- Six of these hang a battery box floor under a drone's body. Together they carry 18 kg, at up to 3 g.
- Body plate and floor are 138 mm apart. An M3 screw comes through each into the post's end.
- Each screw's axis is 2.75 mm from the side wall's inner face. At the two rear corners it is also 2.75 mm from the rear wall.
- Side walls are held by M2.5 screws at 29 and 109 mm above the floor, the rear wall by M2.5 screws at 19 and 119 mm.
- Both walls are 1 mm thick and should bear flat on the post.
- Battery packs pass 18 mm inside the screw's axis.
- One design for all six places, left and right: 1,200 a year.

A wall needs a flat face to bear on, 2.75 mm from the screw's axis, and in the corners it needs two. Square bar of 5.5 mm gives that on every side with no milling, and stays well clear of the packs. The bar is 6061-T6, sawn to 138 mm, drilled and tapped in a jig, then anodised.

Each end has an M3 thread 8 mm deep, with 1.25 mm of wall round it. The side wall's M2.5 holes run one way and the rear wall's run square to them, at different heights, so they never meet. All go right through, so the same piece serves left, right and corner.

Shared evenly, the load is 18 x 10 x 3 / 6 = 90 N a post. At a cross hole 5.5 x 3 mm remains, which gives 5.5 MPa in tension. Bending raises this to an estimated 57 MPa, still to be tested. The walls brace the post against side loads.

CAD program (build123d, mm):

```python
"""Box post. Tapped at both ends, along y for a side wall and along x for the rear wall; one piece serves all six places."""

from build123d import *

PITCH = {2: 0.4, 2.5: 0.45, 3: 0.5, 4: 0.7}
PIN_TAP = 8  # depth of the thread in each end of the post
BOX_H = 138
BOX_POST_W = 5.5  # square; the floor hangs on the posts, and the walls are screwed to them
SIDE_SCREW_Z, REAR_SCREW_Z = (29, 109), (19, 119)  # above the box floor
LOW = (Align.CENTER, Align.CENTER, Align.MIN)
FLIP = Rot(180, 0, 0)


def across(point, y=0):
    """A place on the x-z plane, whose own z looks along +y."""
    return Location((point[0], y, point[1]) if isinstance(point, tuple) else (point.X, y, point.Y), (-90, 0, 0))


with BuildPart() as post:
    Box(BOX_POST_W, BOX_POST_W, BOX_H, align=LOW)
    with Locations(Pos(0, 0, BOX_H), FLIP):
        Hole(3 / 2, PIN_TAP)
        Hole((3 - PITCH[3]) / 2, PIN_TAP + 3 * PITCH[3])
    with Locations([across((0, z)) for z in SIDE_SCREW_Z] + [Location((0, 0, z), (0, 90, 0)) for z in REAR_SCREW_Z]):
        Cylinder(2.5 / 2, 2 * BOX_POST_W, mode=Mode.SUBTRACT)

result = post.part
```
